A steering servo hangs from its upper housing, which also covers the gears and holds the upper shaft bearings. Datum: centre of the mounting face, z up, in mm.

- Mount: window 23.5 × 12.7 below z 0; M2 screws at x ±13.9.
- Output axis x 5.5. Bush 5.8 × 2.0 from z 8.4, loaded with 63 N sideways. A 4.67 shaft leaves upward; its spline starts at z 10.9, and a run-out 0.2 high at the spline's foot holds the horn above that.
- Gear pin 1.2: axis x −0.5, end at z 9.8, 38 N sideways.
- Both axes within a 0.04 zone.
- Wheels up to 9.88 across on both axes up to z 4.3; output wheel 9.66 across, z 4.7 to 7.1, with a hub 5.6 across up to z 8.3; pinion 3.54 across on the pin up to z 7.5; motor pinion 2.56 across at x −6.3, up to z 1.6.
- The output's lug, 1.4 wide, radius 4.8, top z 8.25, points to +x at neutral. It must stop at ±90° against 0.26 N m.
- Four M1.2 screws enter from below at (±10, ±4.5), tips at z 4.5.
- The middle case meets the housing at z 0. Its lips, 21.1 × 10.1 over all and 0.8 high, centre the housing from inside with 0.05 play a side.
- Label 5.9 × 10 × 0.15, sunk in the top at x −7.4.
- Outdoors, −10 to 50 °C. Yearly need: 100,000.

The wheels need a room 10.2 mm wide inside a 12 mm body, so the walls are 0.9 mm. Glass-filled PBT fills them and keeps its size in the damp. Only the output gear with the pieces inside it, its bush, the last pinion and the pin rise above the 7 mm high box, so a two-lobed tower 3.9 mm high covers just those.

The seats for bush and pin are moulded undersize and reamed in one jig to hold the 0.04 mm zone. The bush presses in by only 0.02 mm, because plastic flowing round the hole leaves a weld line in the ring. A lip 0.5 mm thick shuts the bush in from above.

Two ribs with a skirt behind them stop the lug: 0.26 N m at 3.85 mm is 67 N, on 1.7 mm² about 39 MPa. The ears are 2.4 mm thick and span 32.4 mm, with their screw holes slotted to the tips. These holes are 2.2 mm, the close clearance size for M2, and give the screws 0.1 mm of play a side; at 2.0 mm there would be none, and any error of size or pitch would make the screws bind. Pilot holes 5.5 mm deep let the case screws form their own thread.

The model, in build123d:

```python
"""Top case."""

from collections import namedtuple
from math import radians, tan
from build123d import *

LENGTH, WIDTH = 23, 12
WALL = 0.9
DRAFT = 0.5
COVER_H, MIDDLE_H, TOP_H, TOWER_H = 5.3, 10.6, 7, 3.9
TOP_CORNER_R = 0.4
EDGE_R = 0.3
TOWER_EDGE_R = 0.4
BLEND_R = 0.2
LARGE_LOBE_D, SMALL_LOBE_D, SMALL_LOBE_X = 11.6, 5.7, -0.7
GATE_X, GATE_MARK_D, GATE_MARK_H = 1.7, 1.3, 0.1  # dimple of the pin gate on the tower
EAR_SPAN, EAR_T, EAR_CORNER_R, EAR_EDGE_R = 32.4, 2.4, 0.5, 0.25
EAR_PITCH, EAR_HOLE_D, EAR_SLOT = 27.8, 2.2, 1.1  # 9 g class mounting: two M2 screws, with 0.1 of play a side, beside a 23.5 x 12.7 window
LABEL_X = -7.4
LABEL_L = 5.9
LABEL_W = 10
LABEL_T = 0.15
LABEL_GAP = 0.3
FIT = 0.05  # ends the ears' blends short of the box's rounded corners
ROOM_R = 0.45
FLOOR_R = 0.25
SCREW_X, SCREW_Y = 10, 4.5
SCREW_PITCH = 0.25
SCREW_CLEAR_D, SCREW_PILOT_D, SCREW_PILOT_DEPTH = 1.3, 1.05, 5.5
PILOT_COLUMN_R = 1.25
Gear = namedtuple("Gear", "module teeth shift backlash width addendum dedendum", defaults=(1, 1.25))
SHIFT = 0.4
BACKLASH = 0.04
LONG, DEEP = 1.1, 1.35  # the two fine stages have longer wheel teeth, and deeper pinion roots to clear them
WHEEL_A = Gear(0.2, 48, -SHIFT, BACKLASH, 0.8, addendum=LONG)
PINION_A = Gear(0.2, 12, SHIFT, 0, 1.7, dedendum=DEEP)
WHEEL_C = Gear(0.25, 38, -SHIFT, BACKLASH, 1.4)
PINION_C, OUTPUT_WHEEL = Gear(0.3, 9, SHIFT, 0, 3.2), Gear(0.3, 31, -SHIFT, BACKLASH, 2.4)
BUSH_PRESS = 0.02
END_PLAY = 0.1
TAPER = 0.1
PIN_D = 1.2
PIN_BOSS_D = 2.7
THRUST_H = 0.2
LUG_W = 1.4
STOP_RIB_T = 1.2
STOP_GAP = 0.2
OUTPUT_X = 5.5
SPLINE_HOLE_D = 4.9
BUSH_D = 5.8
BUSH_L = 2
BUSH_RING_D = 7.4
BUSH_LIP = 0.5
HUB_H = 1.2
TOWER_ROOM_D, PINION_ROOM_D = 10, 4


def pitch_d(gear):
    return gear.module * gear.teeth


PIN_X = OUTPUT_X - (pitch_d(PINION_C) + pitch_d(OUTPUT_WHEEL)) / 2
ROOM_L, ROOM_W = LENGTH - 2 * WALL, WIDTH - 2 * WALL
SCREWS = [(i * SCREW_X, j * SCREW_Y) for i in (-1, 1) for j in (-1, 1)]
SEAM_Z = COVER_H + MIDDLE_H
DECK_Z = SEAM_Z + TOP_H
ROOF_Z = DECK_Z + TOWER_H - WALL
GEAR_A_Z = SEAM_Z + THRUST_H + END_PLAY
GEAR_C_Z = GEAR_A_Z + WHEEL_A.width + PINION_A.width + END_PLAY
PIN_BOSS_Z = GEAR_C_Z + WHEEL_C.width + PINION_C.width + END_PLAY
BUSH_Z = DECK_Z + TOWER_H - BUSH_LIP - BUSH_L
OUTPUT_Z = BUSH_Z - END_PLAY - HUB_H - OUTPUT_WHEEL.width
BUSH_SEAT_D = BUSH_D - BUSH_PRESS
UP = (Align.CENTER, Align.CENTER, Align.MIN)
DOWN = (Align.CENTER, Align.CENTER, Align.MAX)


def level(z):
    return Plane.XY.offset(z)


def top_edges(shape):
    return shape.faces().sort_by(Axis.Z)[-1].outer_wire().edges()


def gear_chamber():
    with BuildSketch() as chamber:
        Rectangle(ROOM_L, ROOM_W)
        with Locations(*SCREWS):
            Circle(PILOT_COLUMN_R, mode=Mode.SUBTRACT)
        fillet(chamber.vertices(), ROOM_R)
    return chamber.sketch


def pocket(plan, depth):
    """A moulded room from z = 0 up, with draft and a rounded floor."""
    with BuildPart() as room:
        extrude(plan, amount=depth, taper=DRAFT)
        fillet(top_edges(room), FLOOR_R)
    return room.part


def ears():
    with BuildPart() as plate:
        with BuildSketch():
            RectangleRounded(EAR_SPAN, WIDTH, EAR_CORNER_R)
        extrude(amount=EAR_T, taper=DRAFT)
        with BuildSketch():  # screw holes, slotted to the tips
            with PolarLocations(EAR_PITCH / 2, 2):
                Circle(EAR_HOLE_D / 2)
                Rectangle(EAR_SPAN - EAR_PITCH, EAR_SLOT, align=(Align.MIN, Align.CENTER))
        extrude(amount=EAR_T, mode=Mode.SUBTRACT)
        fillet([e for e in plate.edges() if abs(abs(e.center().Y) - EAR_SLOT / 2) < 1e-3 and abs(e.tangent_at(0.5).Z) > 0.9], EDGE_R)
        fillet(top_edges(plate), EAR_EDGE_R)
    return plate.part


def gear_box():
    with BuildPart() as box:
        with BuildSketch():
            RectangleRounded(LENGTH, WIDTH, TOP_CORNER_R)
        extrude(amount=TOP_H, taper=DRAFT)
        fillet(top_edges(box), EDGE_R)
    return box.part


def tower():
    height = TOWER_H + WALL / 2
    with BuildPart() as lobes:
        for x, d in ((OUTPUT_X, LARGE_LOBE_D), (SMALL_LOBE_X, SMALL_LOBE_D)):
            with Locations((x, 0, TOP_H - WALL / 2)):
                Cone(d / 2, d / 2 - height * tan(radians(DRAFT)), height, align=UP)
        fillet([e for e in lobes.edges() if abs(e.center().Y) > 1 and abs(e.tangent_at(0.5).Z) > 0.9], EDGE_R)
        fillet(top_edges(lobes), TOWER_EDGE_R)
    return lobes.part


def cove(foot):
    """Section of the blend where a wall at x = foot rises from z = 0."""
    with BuildSketch(Plane.XZ) as section:
        with Locations((foot, 0)):
            Rectangle(2 * BLEND_R, 2 * BLEND_R)
        with Locations((foot + BLEND_R, BLEND_R)):
            Circle(BLEND_R, mode=Mode.SUBTRACT)
    return section.sketch


def blends():
    """The blends at the foot of the tower, as far as the deck is flat, and at the roots of the ears."""
    sunk = WALL * tan(radians(DRAFT))
    lobes = [(x, cove(d / 2 - sunk)) for x, d in ((OUTPUT_X, LARGE_LOBE_D), (SMALL_LOBE_X, SMALL_LOBE_D))]
    root = cove(LENGTH / 2 - (EAR_T + 2 * BLEND_R) * tan(radians(DRAFT)))
    with BuildPart() as coves:
        for x, section in lobes:
            revolve(Pos(x, 0, TOP_H) * section, Axis((x, 0, 0), (0, 0, 1)))
        Box(LENGTH - 2 * TOP_CORNER_R, WIDTH - 2 * TOP_CORNER_R, 2 * TOP_H, align=UP, mode=Mode.INTERSECT)
        for turn in (0, 180):
            extrude(Location((0, 0, EAR_T), (0, 0, turn)) * root, amount=WIDTH / 2 - TOP_CORNER_R - FIT, both=True)
    return coves.part


seat_stock = 0

ceiling, roof, boss, seat = TOP_H - WALL, ROOF_Z - SEAM_Z, PIN_BOSS_Z - SEAM_Z, BUSH_Z + END_PLAY - SEAM_Z
skin, chamber = (gear_box(), ears(), tower(), blends()), pocket(gear_chamber(), ceiling)
wheel_room = pocket(Circle(TOWER_ROOM_D / 2), roof - ceiling + 2 * FLOOR_R)
with BuildPart() as top:
    for body in skin:
        add(body)
    with BuildSketch(level(TOP_H)):  # label recess
        with Locations((LABEL_X, 0)):
            RectangleRounded(LABEL_L + 2 * LABEL_GAP, LABEL_W + 2 * LABEL_GAP, BLEND_R)
    extrude(amount=-LABEL_T, mode=Mode.SUBTRACT)
    with Locations((GATE_X, 0, TOP_H + TOWER_H)):
        Cone(GATE_MARK_D / 2 - GATE_MARK_H, GATE_MARK_D / 2, GATE_MARK_H, align=DOWN, mode=Mode.SUBTRACT)
    add(chamber, mode=Mode.SUBTRACT)
    with Locations((OUTPUT_X, 0, ceiling - 2 * FLOOR_R)):
        add(wheel_room, mode=Mode.SUBTRACT)
    with BuildSketch(level(ceiling)):  # room for the last pinion
        with Locations((PIN_X, 0)):
            Circle(PINION_ROOM_D / 2)
            Rectangle(PINION_ROOM_D / 2, PINION_ROOM_D, align=(Align.MIN, Align.CENTER))
    extrude(amount=boss + THRUST_H - ceiling, mode=Mode.SUBTRACT)
    with Locations((PIN_X, 0, boss)):  # upper socket of the gear pin
        Cylinder(PIN_BOSS_D / 2, roof - boss, align=UP)
    with Locations(Location((PIN_X, 0, boss), (180, 0, 0))):
        CounterSinkHole((PIN_D - seat_stock) / 2, PIN_D / 2 + TAPER, roof - boss, 40)
    with BuildSketch(level(roof)):  # stop ribs and the skirt that backs them
        with Locations((OUTPUT_X, 0)):
            Circle(BUSH_RING_D / 2)
        with Locations((OUTPUT_X - LUG_W / 2, 0)):
            Rectangle(STOP_RIB_T, WIDTH, align=(Align.MAX, Align.CENTER))
            Rectangle(WIDTH, WIDTH, align=(Align.MAX, Align.CENTER), mode=Mode.INTERSECT)
        with Locations((OUTPUT_X, 0)):
            Circle(TOWER_ROOM_D / 2 + WALL / 3, mode=Mode.INTERSECT)
            Circle(BUSH_D / 2 + TAPER, mode=Mode.SUBTRACT)
    extrude(amount=OUTPUT_Z + OUTPUT_WHEEL.width + STOP_GAP - ROOF_Z)
    with Locations((OUTPUT_X, 0, roof)):  # seat of the bush
        Cylinder(BUSH_RING_D / 2, roof - seat, align=DOWN)
        Cylinder(SPLINE_HOLE_D / 2, WALL, align=UP, mode=Mode.SUBTRACT)
    with Locations(Location((OUTPUT_X, 0, seat), (180, 0, 0))):
        CounterSinkHole((BUSH_SEAT_D - seat_stock) / 2, BUSH_SEAT_D / 2 + TAPER, BUSH_L - END_PLAY, 40)
    with Locations(*SCREWS):  # pilot holes
        lean = SCREW_PILOT_DEPTH / 2 * tan(radians(DRAFT))
        Cone(SCREW_PILOT_D / 2 + lean, SCREW_PILOT_D / 2 - lean, SCREW_PILOT_DEPTH, align=UP, mode=Mode.SUBTRACT)
        Cone(SCREW_CLEAR_D / 2, SCREW_PILOT_D / 2, SCREW_PITCH, align=UP, mode=Mode.SUBTRACT)

result = top.part
```
